A tape drive's cartridge slot, 106.8 mm wide and 23.8 mm high, needs a flap that the ejected cartridge pushes open, that a user can lift by hand, and that lets cooling air in when shut. It lies in a bezel recess 108.6 mm wide and 2 mm deep (2.7 mm round the hinge), and turns on two 1.5 mm knurled pins, 20 mm long, which reach 14 mm in from its left end and 6 mm in from its right, on an axis 1.6 mm in front of the recess's floor and 26 mm above its lower edge; the slot starts 0.8 mm above that edge. A closing spring with a coil 2.3 mm across and 6 mm long sits on the axis at the left end, with one leg pressing on the flap's front; 20,000 a year, indoors.

The flap needs a hinge barrel, air slots and a grip in one piece, so it is moulded in PC-ABS V0. The mould parts on the hinge axis, with a side core for each pin hole.

It is 108 mm wide, which leaves 0.3 mm at each side of the recess, and 2.45 mm thick. The barrel is 4 mm across. Its holes are 1.42 mm, so the knurled pins press in and turn in the bezel instead. At the left end 6.8 mm of barrel is left out for the spring.

Two sloping slots let air in, and two ribs tie the slats together. The slots also let in some dust, which the air supply makes unavoidable.

A tab 26 mm wide at the left stands 3.75 mm proud and hangs 3.2 mm below the flap's edge, so a fingertip gets under it. A shallow field takes a label.

The model, in CadQuery:

```python
"""Door, in the bezel's coordinates: x from the bezel's middle, y to the rear, z up.
The recess's floor lies at y = -4, its lower edge at z = 13.7 and its middle at x = -14."""

import cadquery as cq

BEZEL_W = 148
HINGE_Y = -5.6
HINGE_Z = 39.7
HINGE_R = 2
PIN_BORE = 1.42
PIN_L = 20
DOOR_W, DOOR_Z, DOOR_FRONT, DOOR_BACK = 108, 14, -6.45, -4
LOUVRE_PITCH, LOUVRE_GAP = 4.8, 2.2
CART_X = -14


def front(y):
    """The plane of x and z at y; it looks to the front."""
    return cq.Workplane("XZ", origin=(0, y, 0))


def side(x):
    """The plane of y and z at x; it looks to the right."""
    return cq.Workplane("YZ", origin=(x, 0, 0))


def block(xs, ys, zs):
    """A box between two values of each axis."""
    return (
        cq.Workplane("XY", origin=(xs[0], ys[0], zs[0]))
        .box(xs[1] - xs[0], ys[1] - ys[0], zs[1] - zs[0], centered=False)
    )


def louvres(xs, z, count, face, depth):
    """Slats that slope out and down, each under an air slot."""
    slots = cq.Workplane("XY")
    for low in (z + k * LOUVRE_PITCH for k in range(count)):
        top = low + LOUVRE_PITCH - 0.7
        slots = slots.union(
            side(xs[0])
            .polyline([(face - 1, low), (face, low), (face + depth - 0.7, top - LOUVRE_GAP), (face + depth + 1, top - LOUVRE_GAP),
                       (face + depth + 1, top), (face - 1, top)])
            .close()
            .extrude(xs[1] - xs[0])
        )
    return slots


DOOR_XS = (CART_X - DOOR_W / 2, CART_X + DOOR_W / 2)
TORSION_PITCH = 0.35
TORSION_TURNS = 16.25
TORSION_L = TORSION_TURNS * TORSION_PITCH
SPRING_ROOM = DOOR_XS[0] + TORSION_L + 1.1

left, right = DOOR_XS
door = (
    front(DOOR_BACK)
    .moveTo(left, DOOR_Z)
    .rect(DOOR_W, HINGE_Z - DOOR_Z, centered=False)
    .extrude(DOOR_BACK - DOOR_FRONT)
    .edges("|Y").edges(">X and <Z").fillet(2)
)
door = door.union(cq.Workplane("YZ", origin=(left, HINGE_Y, HINGE_Z)).circle(HINGE_R).extrude(DOOR_W))
door = door.cut(block((left, SPRING_ROOM), (-9, 0), (HINGE_Z - 2.4, HINGE_Z + 3)))                      # room for the spring
door = door.cut(louvres((CART_X - 47, CART_X + 47), 24, 2, DOOR_FRONT, DOOR_BACK - DOOR_FRONT))
door = door.cut(block((9, CART_X + 47), (DOOR_FRONT, DOOR_FRONT + 0.2), (DOOR_Z + 2.6, 22.6)))          # field for a label
for x in (CART_X - 23, CART_X + 23):                                                                    # ribs behind the slats
    door = door.union(block((x - 0.6, x + 0.6), (DOOR_BACK - 1, DOOR_BACK), (24, 34)))
door = door.union(
    side(left)
    .polyline([(DOOR_FRONT, DOOR_Z + 1.6), (DOOR_FRONT - 0.8, DOOR_Z + 0.8), (DOOR_FRONT - 0.8, DOOR_Z), (DOOR_FRONT, DOOR_Z)])
    .close()
    .extrude(DOOR_W - 2)
)
# finger tab
door = door.union(
    side(left)
    .polyline([(DOOR_FRONT, DOOR_Z + 2.5), (-10.2, 12), (-9, 10.8), (-6.2, DOOR_Z), (-6.2, DOOR_Z + 2.5)])
    .close()
    .extrude(26)
)
door = door.cut(front(-6.1).polyline([(left + 26, DOOR_Z), (left + 23, 10), (left + 27, 10)]).close().extrude(5))
door = door.cut(cq.Workplane("YZ", origin=(-BEZEL_W / 2, HINGE_Y, HINGE_Z)).circle(PIN_BORE / 2).extrude(PIN_L + 0.5))
door = door.cut(cq.Workplane("YZ", origin=(right, HINGE_Y, HINGE_Z)).circle(PIN_BORE / 2).extrude(-6.5))

result = door
```
